The rear of our air-cooled electric motor carries a fan, and we need the cover that guards it and leads its air forward along the motor's fins. Distances are from the motor frame's rear face, measured rearward on the shaft axis.

- Four lugs, 90° apart, end 126.9 mm from the axis. Each has a radial M5 thread at 7 mm.
- The fan is 105 mm in radius and its blades end at 73 mm. The shaft ends at 71 mm.
- The motor's fins stand in front of the face and reach 123 mm in radius. Air must enter from the rear and leave between them.
- A 12 mm test finger must not reach the fan from behind.
- A silencer beside the cover leaves a radius of 133 mm free.
- The room reaches 40 °C, and the grille is blown clean monthly.
- We need 3,000 a year.

The cover has to guide air and stop a 12 mm finger, and it carries almost no load. A cup in 1 mm DC01 steel does this. It is drawn from a round blank, then trimmed, pierced and painted.

The cup is 256 mm across and 100 mm deep. Its blank is about √(256² + 4 × 256 × 100) = 410 mm, or 1.6 times the cup, so one stroke is enough. The 20 mm corner radius lets the sheet flow into the wall.

The inside radius of 127 mm slips over the lugs with 0.1 mm to spare. The rim reaches 5 mm over the fins, leaving 4 mm outside their tips, so the air is led in between them.

The grille has 180 square holes of 8 mm, 11.3 mm across corners, which is less than the finger. Together they open 180 × 64 = 11,500 mm². They all lie on the flat end, clear of the corner radius. The end stands 21 mm behind the blades.

The part in CadQuery (millimetres):

```python
"""Fan cover. z runs rearward from its rim, which lies 5 mm in front of the motor frame's rear face.

HOOD_Y and HOOD_SCREW_Y, the places of rim and screws, count from a point 421 mm in front of that face.
"""

from math import hypot
import cadquery as cq

CLEAR = {5: 5.5, 6: 6.6, 8: 9}
HOOD_Y, HOOD_R, HOOD_L, HOOD_T, HOOD_CORNER, HOOD_SCREW_Y = 416, 128, 100, 1, 20, 428
GRILLE_R, GRILLE_HOLE, GRILLE_PITCH = 91, 8, 11.5

GRILLE = [(i * GRILLE_PITCH, j * GRILLE_PITCH) for i in range(-9, 10) for j in range(-9, 10) if 2 < hypot(i, j) < GRILLE_R / GRILLE_PITCH]

hood = (
    cq.Workplane("XY")
    .circle(HOOD_R)
    .extrude(HOOD_L)
    .faces(">Z")
    .edges()
    .fillet(HOOD_CORNER)
    .faces("<Z")
    .shell(-HOOD_T)
)

grille = (
    cq.Workplane("XY", origin=(0, 0, HOOD_L - 3))
    .pushPoints(GRILLE)
    .rect(GRILLE_HOLE, GRILLE_HOLE)
    .extrude(6)
)
hood = hood.cut(grille)

for plane in ("XZ", "YZ"):
    screws = (
        cq.Workplane(plane, origin=(0, 0, HOOD_SCREW_Y - HOOD_Y))
        .circle(CLEAR[5] / 2)
        .extrude(HOOD_R + 5, both=True)
    )
    hood = hood.cut(screws)

result = hood
```
